A hollow shaft is needed that carries a joint motor's magnets and drives its gear at 3,000 rpm with up to 1.6 Nm, while an 8 mm cable tube, which turns with the joint at 30 rpm at most, passes through it. From the plane where the gear's cam stops, the cam reaches 8.5 mm forward with a 14 mm bore and flats 13 mm apart; backward lie a seal lip on 15 mm at 0.7 to 3.7, a 15 mm bearing at 5.1 to 10.1 in a fixed boss 28 mm across, a magnet ring of 30 mm bore at 7.6 to 33.6, a second 15 mm bearing at 36 to 41, and a brake clutch with flats 14 mm apart at 42.5 to 49.1. A 12 mm seal and bearing for the tube, 6.5 mm long together, sit inside the rear end, a fixed board lies at 50.5 mm, and the yearly need is 3,000.

The seal's lip would wear a groove in soft steel, so I use 420 stainless, turned and milled, with the seal's track hardened and ground together with the journals.

The magnets overhang the front bearing's boss, which leaves no room for a collar ahead of them. Their 1 mm collar therefore lies behind them, and they go on from the front. The ring is bonded on two lands 5 mm wide, and between them the shaft is cut back to 17 mm to save weight. At 1.6 Nm the bond sees 107 N on 850 mm², 0.13 MPa.

A 9 mm bore clears the cable tube by 0.5 mm all round. The rear end opens to 12 mm for the tube's seal and bearing, which leaves 1 mm of steel at the brake's flats. Flats drive cam and clutch, and a groove beside each takes a retaining ring.

CAD program (build123d, mm):

```python
"""Large rotor shaft. The plane where the gear's cam stops is z = 38, and z runs backward."""

from functools import cache
from types import SimpleNamespace
from build123d import *

class Sizes(SimpleNamespace):
    """A named set of sizes."""

    __hash__ = object.__hash__


GLUE_PLAY = 0.05
LEAD_IN = 0.5
FINE_FIT = 0.01  # the play or the interference of each fit that centres the wave generator
JOURNAL_D = 15
BEARING_W = 5
WAVE_FITTED = 0.7
SEAL_W = 3
SEAL_STEP_W = 0.7
SPLINE_PILOT = 1.5
SHAFT_BORE, SHAFT_BODY_D, CAM_SEAT_D, CAM_FLATS, SHAFT_NOSE, BRAKE_FLATS = 9, 17, 14, 13, 1.2, 14
ROTOR_LAND = 5
ROTOR_WAIST_R = 1
ROTOR_COLLAR_T = 1
CABLE_BUSH_L = 2
TUBE_BEARING_D = 12
TUBE_BEARING_W = 3.5
SHIELD_T = 4
SHIELD_PILOT = 1.2
SHIM_T = 1.5
SPRING_FITTED = 1.7
CLUTCH_T = 0.6
CLIP_T = 0.4
CLIP_GROOVE_W = 0.5
CLIP_GROOVE = 0.35
HEAD_GAP = 1.4
RING_HUB_L = 4.5
SPACER_L = 8
ENCODER_T = 1
CLIP_Z = SPACER_L - HEAD_GAP
SHAFT_END, OUTPUT_RING_Z = CLIP_Z + 1, SPACER_L + ENCODER_T + HEAD_GAP
TUBE_END, INNER_SEAL_Z = OUTPUT_RING_Z + RING_HUB_L + 0.3, SHAFT_END - TUBE_BEARING_W - SEAL_W


def module_sizes(**given):
    """A joint module. Its z runs into the housing from the housing's face; the output lies below 0."""
    m = Sizes(**given)
    m.output_face = -m.rim_t - 1
    m.recess_z = m.output_face - m.web
    m.tube_z = m.recess_z + CABLE_BUSH_L
    m.output_end = m.mouth_z - m.spigot_l
    m.link_z = m.mouth_z - m.neck_l
    m.throat = m.neck_l + m.wall
    m.hub_end = m.race_z + m.cup_boss_t - 1
    m.case_z = m.ring_z + m.ring_t
    m.seal_z = m.case_z + SPLINE_PILOT + 0.2
    m.washer_z = m.seal_z + SEAL_W + SEAL_STEP_W
    m.front_bearing_z = m.washer_z + WAVE_FITTED
    m.chamber_z = m.front_bearing_z + BEARING_W
    m.floor_z = m.chamber_z - m.nest  # the large motor reaches forward round the front bearing
    m.stack_z = m.floor_z + 0.5 + m.winding
    m.rotor_seat_z = max(m.stack_z, m.chamber_z + 1)
    m.shield_z = m.stack_z + m.stack + m.winding + 0.7 + SHIELD_PILOT
    m.back_z = m.shield_z + SHIELD_T
    m.retainer_z = m.back_z - SHIM_T
    m.rear_bearing_z = m.retainer_z - BEARING_W
    m.board_z = m.back_z + 2 * SPACER_L + ENCODER_T
    m.slip_z = m.back_z + TUBE_END + 0.5
    return m


LARGE = module_sizes(
    name="Large", gear_d=70, rim_d=85, rim_t=3.5, mount_pcd=78, mount_m=3, mount_n=12, mount_l=10, lip=8, dowel_d=3, dowel_l=8,
    race_d=52, race_z=8, hub_d=16, cup_d=50, cup_boss_d=32, cup_boss_t=7, ring_z=29.5, ring_t=7.5, ring_pilot_d=54, gear_seal=(55, 1),
    tie_pcd=62, tie_m=3, tie_n=8, tie_l=55, stator_d=55, stator_bore=37, stack=26, winding=3, nest=6, rotor_bore=30, rotor_collar_d=31, flat_x=31.5,
    recess_d=47, web=5, out_m=4, out_n=8, out_pcd=38, out_l=12, cup_pcd=24, cup_l=25, dowel_r=20,
    mouth_z=-12, spigot_d=52, spigot_l=3, neck_d=63.2, neck_l=6.5, collar_d=70, collar_t=3.5, key_d=3, key_l=8, key_r=29,
    socket_d=88, clamp_z=-7, clamp_m=3, clamp_l=16, clamp_r=39.5, clamp_seat=7.5, band_d=93, band_w=21.5, wall=3.5,
    spring_t=0.45, spring_free=1.05, spring_z=0, spring_n=94, lead_bush_l=SHIELD_T + SHIELD_PILOT, rated=52, peak=107,
    board_d=68, motor_socket=(18, 12.7, 7), slip_l=21, slip_amps=15, slip_lead=250, phase_d=1.2)
UP = (Align.CENTER, Align.CENTER, Align.MIN)


def section(points, plane=Plane.XZ):
    """A half section from corners (radius, z); a third number is a chamfer, or a radius if negative."""
    with BuildSketch(plane) as sketch:
        Polygon(*[p[:2] for p in points], align=None)
        for r, z, size in (p for p in points if len(p) == 3):
            corner = sketch.vertices().sort_by_distance((r, z, 0))[0]
            chamfer(corner, size) if size > 0 else fillet(corner, -size)
    return sketch.sketch


def ring(bore, d, z0, z1):
    """The half section of a plain ring."""
    return section([(bore / 2, z0), (d / 2, z0), (d / 2, z1), (bore / 2, z1)])


def shaft_seats(m):
    """The ground seats as diameter, from z, to z: wave generator, seal and front bearing, rear bearing, brake."""
    return [(CAM_SEAT_D + FINE_FIT, m.ring_z - SHAFT_NOSE, m.case_z + 1), (JOURNAL_D + FINE_FIT, m.case_z + 1, m.chamber_z),
            (JOURNAL_D + FINE_FIT, m.rear_bearing_z, m.back_z - SHIM_T), (JOURNAL_D - FINE_FIT, m.back_z - SHIM_T, m.back_z + SHAFT_END)]


def rotor_collar(m):
    """From z, to z: the magnets' stop. It lies behind them where they overhang the front bearing."""
    back = m.stack_z + m.stack
    return (back, back + ROTOR_COLLAR_T) if m.nest else (m.chamber_z + 1, m.stack_z)


def rotor_waist(m):
    """Diameter, from z, to z: the large rotor's ring sits on a land at each end of it."""
    return SHAFT_BODY_D, m.rotor_seat_z + ROTOR_LAND, m.stack_z + m.stack - ROTOR_LAND


def rotor_shaft_section(m, stock=0):
    """With stock, as it is before grinding."""
    (cam, nose, hub), (journal, _, _), _, (brake, step, end) = [(d / 2 + stock, z0, z1) for d, z0, z1 in shaft_seats(m)]
    bore, body, inner, floor = SHAFT_BORE / 2, (SHAFT_BODY_D - GLUE_PLAY) / 2, (TUBE_BEARING_D - FINE_FIT) / 2, m.back_z + INNER_SEAL_Z
    seat, collar, (near, far) = (m.rotor_bore - GLUE_PLAY) / 2, m.rotor_collar_d / 2, rotor_collar(m)
    ahead = [(body, m.rotor_seat_z), (seat, m.rotor_seat_z, LEAD_IN), (seat, near)] if m.nest else [(body, near)]
    return section([(bore, nose, 0.3), (cam, nose, 0.3 + stock), (cam, hub), (journal, hub, 0.2 + stock), (journal, m.chamber_z), (body, m.chamber_z),
                    *ahead, (collar, near), (collar, far), (body, far), (body, m.rear_bearing_z, 0.3),
                    (journal, m.rear_bearing_z), (journal, step), (brake, step + 0.3), (brake, end, 0.2 + stock), (inner, end, 0.3), (inner, floor), (bore, floor)])


def shaft_flats(m):
    """Across, from z, to z: they drive the wave generator, and the brake's clutch."""
    return [(CAM_FLATS, m.ring_z - SHAFT_NOSE, m.case_z + 1), (BRAKE_FLATS, m.back_z + SPRING_FITTED - CLUTCH_T, m.back_z + SHAFT_END)]


def shaft_grooves(m):
    """The shaft's diameter and the lower wall of each groove for a retaining ring."""
    return [(CAM_SEAT_D, m.ring_z - CLIP_GROOVE_W), (JOURNAL_D, m.back_z + CLIP_Z + CLIP_T - CLIP_GROOVE_W)]


@cache
def make_rotor_shaft(m):
    """The seal's track is hardened, and ground with the journals."""
    with BuildPart() as shaft:
        revolve(rotor_shaft_section(m), Axis.Z)
        if m.nest:
            (waist, z0, z1), r = rotor_waist(m), m.rotor_bore / 2
            revolve(section([(waist / 2, z0, -ROTOR_WAIST_R), (r, z0), (r, z1 + LEAD_IN), (r - LEAD_IN, z1), (waist / 2, z1, -ROTOR_WAIST_R)]), Axis.Z, mode=Mode.SUBTRACT)
        for across, z0, z1 in shaft_flats(m):
            with Locations(*[(0, side * (across / 2 + 1), z0) for side in (-1, 1)]):
                Box(JOURNAL_D, 2, z1 - z0, align=UP, mode=Mode.SUBTRACT)
        for d, z in shaft_grooves(m):
            revolve(ring(d - 2 * CLIP_GROOVE, SHAFT_BODY_D, z, z + CLIP_GROOVE_W), Axis.Z, mode=Mode.SUBTRACT)
    return shaft.part


result = make_rotor_shaft(LARGE)
```
